This single piece is the whole of a throwaway laboratory trough from which a multichannel pipette draws reagent.

- Capacity: 100 ml, with 3 mm to spare before it spills; the user can read 25, 50 and 100 ml.
- Pipette: twelve tips in a straight row, outer centres 49.5 mm either side of the middle, all touching bottom together. The last 1 ml must be 1.5 mm deep under each.
- Bench: flat. Tips press down with 2 N and must not push the bottom onto it.
- Pouring: into a 27 mm bore, with either hand.
- Its own kind: ten stack within 120 mm and separate by hand.
- Handling: finger squeeze of 5 N.
- Room: 160 x 95 x 36 mm; mass up to 13 g.
- Exposure: water, buffers, 70% ethanol and dilute bleach, 4 to 60 °C, 25 kGy of radiation, one use.
- Quantity: 1,000,000 a year.

A 13 g limit and a million a year point to one thin skin: 0.8 mm HIPS sheet, vacuum-formed with a plug and die-cut. It thins to about 0.35 mm and weighs 11 g.

Steep walls give the volume. Below them a V floor with 104.9 mm of level keel keeps the last millilitre 2.0 mm deep under all twelve tips. The keel hangs 1.2 mm above the bench, and the flange does the standing.

Corner posts and six ribs stiffen the skirt. The long sides may still dent at 5 N half way up, so the grip belongs on the posts or ends. A groove across each post pours, its crest 4.1 mm above the 100 ml level.

Four lugs 8 mm high catch the flange of the next reservoir, turned half round, so ten stand 104.5 mm high. The 6° draft of posts and skirt leaves 0.84 mm for the wall, enough for unthinned sheet. The lugs have 3° of draft, so they release from the tool.

CAD program (CadQuery, mm):

```python
"""Reservoir. One formed skin, trimmed round the flange."""

import cadquery as cq
from math import atan, degrees, radians, tan

WALL = 0.35
HEIGHT = 32.5
FLANGE_L, FLANGE_W, FLANGE_R = 144, 84, 9
TOP_L, TOP_W, CORNER_R, DRAFT = 129, 67, 3.5, 6
POST_W, POST_LEAN = 12, 5
RECESS, FLANK = 3, 30
RIM_W = 3.5
RIB_PITCH, RIB_H, END_RIB_H = 41, 28, 26
RIB_FOOT, RIB_PROUD, RIB_LEAN, RIB_R = 24, 2.2, 7, 6
LUG_H, LUG_PROUD, LUG_REACH, LUG_LEAN, LUG_DRAFT = 8, 1, 11, 20, 3
FAR_LUG_X, FAR_LUG_W = 40, 8
SIDE_DRAFT, END_DRAFT, CREASE_Z = 10, 7, 16.5
KEEL_Z, KEEL_R = 1, 3  # apex and round of the V
SPOUT_DEPTH, SPOUT_RISE, SPOUT_FLANK, SPOUT_R = 3.6, 10, 45, 2
LEVEL_25, LEVEL_50, LEVEL_100 = 13.1, 18.1, 26.8
MARK_L, BEAD_H, BEAD_R = 76, 0.3, 1
LEDGE_W, LEDGE_DRAFT = 0.4, 1
EDGE_R, BLEND_R, TROUGH_R, FOOT_R = 1.2, 2, 2, 0.5


def run(rise, angle):
    return rise * tan(radians(angle))


FOOT_L, FOOT_W = (top + 2 * run(HEIGHT, DRAFT) for top in (TOP_L, TOP_W))
FOOT_CORNER_R = CORNER_R + run(HEIGHT, DRAFT)
MOUTH_L, MOUTH_W = (top - 2 * (RECESS + RIM_W) for top in (TOP_L, TOP_W))


def wall_y(z):
    """Half the width of the trough between its steep walls."""
    return MOUTH_W / 2 - run(HEIGHT - z, SIDE_DRAFT)


FLOOR_SLOPE = (CREASE_Z - KEEL_Z) / wall_y(CREASE_Z)


def turned(axis, angle):
    """A turn about an axis through the origin."""
    return cq.Location((0, 0, 0), axis, angle)


def skirt(width, turn):
    """The foot of one skirt panel: x along it, y up it, z outward."""
    foot = width / 2 - RECESS + run(HEIGHT, DRAFT)
    return turned((0, 0, 1), turn) * cq.Location((0, -foot, 0)) * turned((1, 0, 0), 90 - DRAFT)


def rounded(length, width, radius):
    """A rectangle with round corners."""
    return cq.Sketch().rect(length, width).vertices().fillet(radius)


def sharp_edges(body, low, high):
    """The edges between two heights that are not yet rounded."""
    part = body.val()

    def is_sharp(edge):
        middle = edge.positionAt(0.5)
        if not low - 0.01 < middle.z < high + 0.01:
            return False
        n = [face.normalAt(middle) for face in edge.ancestors(part, "Face").Faces()]
        return n[0].getAngle(n[-1]) > radians(5)

    return body.edges().filter(is_sharp)


def panel(foot, height, lean, depth, flank, shoulder_r=0):
    """A trapezoid with sloping flanks: a rib, or the bay between two posts."""
    low, high = foot / 2 + run(2, lean), foot / 2 - run(height, lean)
    outline = cq.Sketch().polygon(
        [(-low, -2), (low, -2), (high, height), (-high, height), (-low, -2)]
    )
    if shoulder_r:
        outline = outline.vertices(">Y").fillet(shoulder_r)
    return cq.Workplane().placeSketch(outline).extrude(depth, taper=flank).val()


def lugs():
    """Four flat-topped blocks: one round the foot of each near post, and two in the far bay."""
    length, width = FOOT_L + 2 * LUG_PROUD, FOOT_W + 2 * LUG_PROUD
    blocks = (
        cq.Workplane()
        .placeSketch(rounded(length, width, CORNER_R))
        .extrude(LUG_H, taper=LUG_DRAFT)
    )

    low = length / 2 - LUG_REACH
    high = low + run(LUG_H, LUG_LEAN)
    blocks = blocks.cut(
        cq.Workplane("XZ", origin=(0, width, 0))
        .polyline([(-low, 0), (low, 0), (high, LUG_H), (-high, LUG_H)])
        .close()
        .extrude(2 * width)
    )

    # Only the near pair stays
    low = width / 2 - LUG_REACH
    high = low + run(LUG_H, LUG_LEAN)
    blocks = blocks.cut(
        cq.Workplane("YZ", origin=(-length, 0, 0))
        .polyline([(-low, 0), (width, 0), (width, LUG_H), (-high, LUG_H)])
        .close()
        .extrude(2 * length)
    )

    far = (
        cq.Workplane()
        .pushPoints([(x, (width - FAR_LUG_W) / 2) for x in (-FAR_LUG_X, FAR_LUG_X)])
        .rect(FAR_LUG_W, FAR_LUG_W)
        .extrude(LUG_H, taper=LUG_DRAFT)
    )
    blocks = blocks.union(far)
    return sharp_edges(blocks, 1, LUG_H).fillet(EDGE_R)


def trough():
    """The room that the liquid fills."""
    top = HEIGHT + 2
    section = (
        cq.Sketch()
        .polygon([
            (0, KEEL_Z), (wall_y(CREASE_Z), CREASE_Z), (wall_y(top), top),
            (-wall_y(top), top), (-wall_y(CREASE_Z), CREASE_Z), (0, KEEL_Z),
        ])
        .vertices("not >Y")
        .fillet(KEEL_R)
    )
    low, high = MOUTH_L / 2 - run(HEIGHT, END_DRAFT), MOUTH_L / 2 + run(2, END_DRAFT)
    ends = (
        cq.Workplane("XZ", origin=(0, MOUTH_W, 0))
        .polyline([(-low, 0), (low, 0), (high, top), (-high, top)])
        .close()
        .extrude(2 * MOUTH_W)
    )
    room = (
        cq.Workplane("YZ", origin=(-MOUTH_L, 0, 0))
        .placeSketch(section)
        .extrude(2 * MOUTH_L)
        .intersect(ends)
    )
    return sharp_edges(room, 0, HEIGHT).fillet(TROUGH_R)


def spouts():
    """Four round-bottomed V grooves that rise from the trough's corners across the posts."""
    root = (
        cq.Location((MOUTH_L / 2, MOUTH_W / 2, HEIGHT - SPOUT_DEPTH))
        * turned((0, 0, 1), -45)
        * turned((1, 0, 0), 90 + SPOUT_RISE)
    )
    high = 2 * SPOUT_DEPTH
    half = run(high, SPOUT_FLANK)
    section = (
        cq.Sketch()
        .polygon([(0, 0), (half, high), (-half, high), (0, 0)])
        .vertices("<Y")
        .fillet(SPOUT_R)
    )
    groove = (
        cq.Workplane(origin=(0, 0, -POST_W))
        .placeSketch(section)
        .extrude(2 * POST_W)
        .val()
        .moved(root)
    )
    return cq.Workplane(obj=groove).mirror("XZ", union=True).mirror("YZ", union=True)


def graduated(solid, inset):
    """Adds a bead on the floor and two ledges in the wall to a solid whose top lies inset under the top face."""
    floor = cq.Location((0, (LEVEL_25 - KEEL_Z) / FLOOR_SLOPE, LEVEL_25)) * turned(
        (1, 0, 0), degrees(atan(FLOOR_SLOPE))
    )
    bead = (
        cq.Workplane("YZ", origin=(-MARK_L / 2, 0, 0))
        .circle(BEAD_R)
        .extrude(MARK_L)
        .edges("%CIRCLE")
        .fillet(FOOT_R)
        .val()
    )
    solid = solid.union(bead.moved(floor * cq.Location((0, 0, BEAD_H - BEAD_R - inset))))

    ledge = (
        cq.Workplane(origin=(0, -3, 0))
        .box(MARK_L + 2 * inset, 3, 6, centered=(True, False, False))
        .edges()
        .fillet(FOOT_R + inset)
        .val()
    )
    for z in (LEVEL_50, LEVEL_100):
        place = cq.Location((0, wall_y(z) + LEDGE_W + inset, z - inset))
        solid = solid.cut(ledge.moved(place * turned((1, 0, 0), -LEDGE_DRAFT)))
    return solid


def form():
    """The solid whose top is the reservoir's top face."""
    body = (
        cq.Workplane()
        .placeSketch(rounded(FOOT_L, FOOT_W, FOOT_CORNER_R))
        .extrude(HEIGHT, taper=DRAFT)
    )

    # Bays between the posts, and the ribs in them
    post_foot = POST_W + run(RECESS, FLANK) + run(HEIGHT, POST_LEAN)
    for length, width, turn, rib_h, places in (
        (TOP_L, TOP_W, 0, RIB_H, (-RIB_PITCH / 2, RIB_PITCH / 2)),
        (TOP_W, TOP_L, 90, END_RIB_H, (0,)),
    ):
        bay = panel(length - 2 * post_foot, HEIGHT + 2, -POST_LEAN, RECESS + 1, -FLANK)
        rib = panel(RIB_FOOT, rib_h, RIB_LEAN, RIB_PROUD, FLANK, RIB_R)
        for foot in (skirt(width, turn), skirt(width, turn + 180)):
            body = body.cut(bay.moved(foot))
            for x in places:
                body = body.union(rib.moved(foot * cq.Location((x, 0, 0))))

    # Flange, before it is trimmed
    body = body.union(
        cq.Workplane(origin=(0, 0, WALL - 5)).rect(FLANGE_L + 10, FLANGE_W + 10).extrude(5)
    )
    body = sharp_edges(body, 1, HEIGHT - 1).fillet(BLEND_R)

    # Lugs, and the round where the walls meet the flange
    body = body.union(lugs())
    body = sharp_edges(body, 1, LUG_H).fillet(FOOT_R)
    body = sharp_edges(body, WALL, WALL).filter(lambda e: e.Length() < FLANGE_W).fillet(FOOT_R)

    # Trough and spouts; the spouts' diagonal lips are rounded first, then the whole rim
    body = body.cut(trough()).cut(spouts())

    def is_lip(edge):
        along = edge.tangentAt(0.5)
        return edge.geomType() == "LINE" and edge.Length() > RECESS and abs(along.x * along.y) > 0.4

    body = sharp_edges(body, HEIGHT, HEIGHT).filter(is_lip).fillet(SPOUT_R)
    return sharp_edges(body, CREASE_Z, HEIGHT).fillet(EDGE_R)


def underside(body):
    """The solid under the sheet: the shape of the forming tool."""
    hollow = body.solids().val().shell([], -WALL)
    # The inner shell is the one whose lowest corner is higher
    inner = max(hollow.Shells(), key=lambda shell: min(v.Z for v in shell.Vertices()))
    return graduated(cq.Workplane(obj=cq.Solid.makeSolid(inner)), WALL)


body = form()
top, under = graduated(body, 0), underside(body)
outline = (
    cq.Workplane(origin=(0, 0, -1))
    .placeSketch(rounded(FLANGE_L, FLANGE_W, FLANGE_R))
    .extrude(HEIGHT + 2)
)

result = top.intersect(outline).cut(under)
```
